Each wiping pad of a window cleaning robot hangs on a short shaft that brings it up to 1.95 N m from a plastic worm wheel, in both directions, while the pad pushes sideways at the glass with up to 26 N. It also pulls along the shaft with up to 57 N when the robot is lifted off the glass. Along the shaft, in heights above the glass, the pad's plastic disc has a 6.03 mm square bore from 8.9 to 22, held from below by an M4 x 8 screw with a 9 mm washer; ball bearings of 8 mm bore and 5 mm width sit at 24.5 and 40.1; the wheel's hub, moulded in place, lies between 31.5 and 39.5. Water and detergent reach the lower end. The yearly need is 120,000.

Water at the lower end and a bar-shaped part point to free-cutting stainless steel, 303, turned from bar. Both bearing seats and the collar between them come from one chucking, so they run true to each other.

The collar is 10 mm across, from 29.5 to 40. It carries the wheel, is knurled for it in the same chucking, and its ends hold the shaft between the bearings.

Four flats, 6 mm across, are milled on the lower 13.2 mm. The corners keep the 8 mm round, and the full round above them is a shoulder on which the disc stops. The shaft begins at 8.8, which is 0.1 mm below the disc's seat, so the washer clamps on steel and never squeezes the plastic.

The weakest section is the square round its M4 thread. Taken as a tube of 6 and 4 mm, it bears 1950 x 3 / 102 = 57 MPa in torsion and 29 in bending, well under the steel's limit.

The part in CadQuery (millimetres):

```python
"""Output shaft."""

import cadquery as cq

MAIN_BEARING = (8, 16, 5, 10.6)
BEARING_Z = (24.5, 40.1)
SHAFT_D = 10
SHAFT_Z = 8.8
DISC_FLATS = 6
DISC_FLATS_L = 13.2
DISC_SCREW = 4
DISC_TAP_L = 10


def shaft_profile():
    """(radius, level) of the turned shaft, from the disc's end up."""
    journal, collar, (low, high), width = MAIN_BEARING[0] / 2, SHAFT_D / 2, BEARING_Z, MAIN_BEARING[2]
    top = high + width - 0.2
    return [(journal - 0.4, SHAFT_Z), (journal, SHAFT_Z + 0.4), (journal, low + width), (collar, low + width), (collar, high - 0.4), (collar - 0.3, high - 0.1),
            (journal, high - 0.1), (journal, top - 0.4), (journal - 0.4, top)]


profile, drilled = shaft_profile(), SHAFT_Z + DISC_TAP_L + 2.5
shaft = (
    cq.Workplane("XZ")
    .polyline([(0, drilled + 1), (1.65, drilled), (1.65, SHAFT_Z + DISC_TAP_L), (DISC_SCREW / 2, SHAFT_Z + DISC_TAP_L), (DISC_SCREW / 2, SHAFT_Z), *profile, (0, profile[-1][1])])
    .close()
    .revolve(360, (0, 0, 0), (0, 1, 0))
)
flats = (
    cq.Workplane("XY", origin=(0, 0, SHAFT_Z))
    .rect(2 * SHAFT_D, 2 * SHAFT_D)
    .rect(DISC_FLATS, DISC_FLATS)
    .extrude(DISC_FLATS_L)
)

result = shaft.cut(flats)
```
